A small fan motor has nine coils wound directly on a steel stator stack. This part keeps the copper off the steel and holds the coil ends. Heights run from the stack's lower end face.

- Stack: 57 mm across, 32 mm long. Its teeth are 4.4 mm wide, centred at 20° and every 40° after. They run from a yoke of radius 16.7 to flat shoe undersides 25.8 mm from the axis. Slot mouths are 2.5 mm wide.
- A winding needle passes through the mouths.
- Three 1 mm phase pins stand at radius 26.1, at 220, 260 and 300°, from -27 to -3 mm. This part holds them.
- A support tube with a 30 mm shoulder meets the lower end.
- Room: within the stack's diameter, 8.5 mm above it and 13 mm below.
- About 325 V DC; copper up to 130 °C; must not feed a flame.
- 50,000 a year.

The part must wrap nine teeth without gaps, so I injection mould it straight onto the stack and pins in flame-retardant PA6-GF30. Separate slot liners and end caps would leave joints for the voltage to creep through.

The mould's slot cores meet at half height, and the walls round the teeth are drafted 0.6° from there. The liner is 1 mm at the middle and still about 0.8 mm at the stack's ends. End plates 1.2 mm thick carry the wire round each tooth.

Under each shoe a guard rises 7 mm past the stack to stop the coil ends from sliding outward. An inner guard rises 2.5 mm. Neighbouring outer guards stay about 2 mm apart, so the needle can pass.

Each pin stands in a 2.8 mm boss that reaches 8 mm below the stack. It grips 5 mm of pin and leaves 3 mm of plastic between the pin's end and the steel. A 33 mm opening clears the tube's shoulder.

The model, in FreeCAD:

```python
"""Slot insulation. The stack's lower end face lies at z = 18."""

import FreeCAD as App
import Part
from FreeCAD import Vector
from math import cos, radians, sin, tan

DRAFT = 0.6  # on moulded walls
PIN_POINT = 0.3
TEETH, STACK_R, STACK_Z, STACK_H = 9, 28.5, 18, 32
SHOULDER_R = 15
YOKE_R, SHOE_X, TOOTH_W, MOUTH = 16.7, 25.8, 4.4, 2.5
LINER, END_PLATE, INNER_GUARD, OUTER_GUARD = 1, 1.2, 2.5, 7
GUARD_X, GUARD_T, GUARD_W = 24.5, 1.8, 15.6
RESIN_TOP = 58.5
PIN_D, PIN_R, PIN_Z, PIN_ANGLES, SOCKET_D, SOCKET_Z = 1, 26.1, (-9, 15), (300, 260, 220), 2.8, 10
STACK_MID = STACK_Z + STACK_H / 2
HALF_PITCH = 180 / TEETH


def polar(r, angle):
    return r * cos(radians(angle)), r * sin(radians(angle))


PINS = [polar(PIN_R, a) for a in PIN_ANGLES]


def around(shape, start=0):
    """One copy of the shape per tooth, turned about the z axis."""
    return [shape.rotated(Vector(), Vector(0, 0, 1), start + 2 * HALF_PITCH * i) for i in range(TEETH)]


def drafted_disc(r, height, base):
    """Round boss that narrows away from its base."""
    h = abs(height)
    return Part.makeCone(r, r - h * tan(radians(DRAFT)), h, base, Vector(0, 0, height))


def drafted_block(length, width, height, base):
    """Rectangular boss that narrows away from its base."""
    x, y, h = length / 2, width / 2, abs(height)
    inset = h * tan(radians(DRAFT))
    block = Part.makeWedge(-x, 0, -y, -y + inset, -x + inset, x, h, y, y - inset, x - inset)
    # the wedge narrows along y: stand it up, or hang it down
    block.rotate(Vector(), Vector(1, 0, 0), 90 if height > 0 else -90)
    block.translate(base)
    return block


def make_stator_stack():
    corner_r = SHOE_X / cos(radians(HALF_PITCH))
    corners = [Vector(*polar(corner_r, 2 * HALF_PITCH * i), STACK_Z) for i in range(TEETH)]
    inside = Part.Face(Part.makePolygon(corners + corners[:1])).extrude(Vector(0, 0, STACK_H))
    mouth = Part.makeBox(2 * MOUTH, MOUTH, STACK_H, Vector(STACK_R - MOUTH, -MOUTH / 2, STACK_Z))
    shoes = Part.makeCylinder(STACK_R, STACK_H, Vector(0, 0, STACK_Z)).cut(inside).cut(around(mouth))

    yoke = Part.makeCylinder(YOKE_R, STACK_H, Vector(0, 0, STACK_Z))
    tooth = Part.makeBox(SHOE_X - YOKE_R + 1, TOOTH_W, STACK_H, Vector(YOKE_R - 0.5, -TOOTH_W / 2, STACK_Z))
    return yoke.multiFuse([shoes, *around(tooth, HALF_PITCH)]).removeSplitter()


def make_slot_insulation():
    bosses = []
    for side in (1, -1):
        yoke = drafted_disc(YOKE_R + LINER, side * (STACK_H / 2 + INNER_GUARD), Vector(0, 0, STACK_MID))
        sleeve = drafted_block(
            SHOE_X - YOKE_R - LINER,
            TOOTH_W + 2 * LINER,
            side * (STACK_H / 2 + END_PLATE),
            Vector((YOKE_R + SHOE_X) / 2, 0, STACK_MID),
        )
        # under the shoes, rising to hold the coils' ends
        guard = drafted_block(
            GUARD_T,
            GUARD_W,
            side * (STACK_H / 2 + OUTER_GUARD),
            Vector(GUARD_X + GUARD_T / 2, 0, STACK_MID),
        )
        bosses += [yoke, *around(sleeve, HALF_PITCH), *around(guard, HALF_PITCH)]
    insulation = bosses[0].multiFuse(bosses[1:]).removeSplitter()

    insulation = insulation.cut(Part.makeCylinder(SHOULDER_R + 1.5, RESIN_TOP))
    sockets = [drafted_disc(SOCKET_D / 2, SOCKET_Z - STACK_Z, Vector(*p, STACK_Z)) for p in PINS]
    insulation = insulation.multiFuse(sockets).removeSplitter()
    return insulation.cut([make_stator_stack(), *phase_pins()]).removeSplitter()


def make_phase_pin():
    pin = Part.makeCylinder(PIN_D / 2, PIN_Z[1] - PIN_Z[0])
    return pin.makeChamfer(PIN_POINT, [e for e in pin.Edges if isinstance(e.Curve, Part.Circle)])


def phase_pins():
    return [make_phase_pin().translated(Vector(*p, PIN_Z[0])) for p in PINS]


result = make_slot_insulation()
Part.show(result)
```
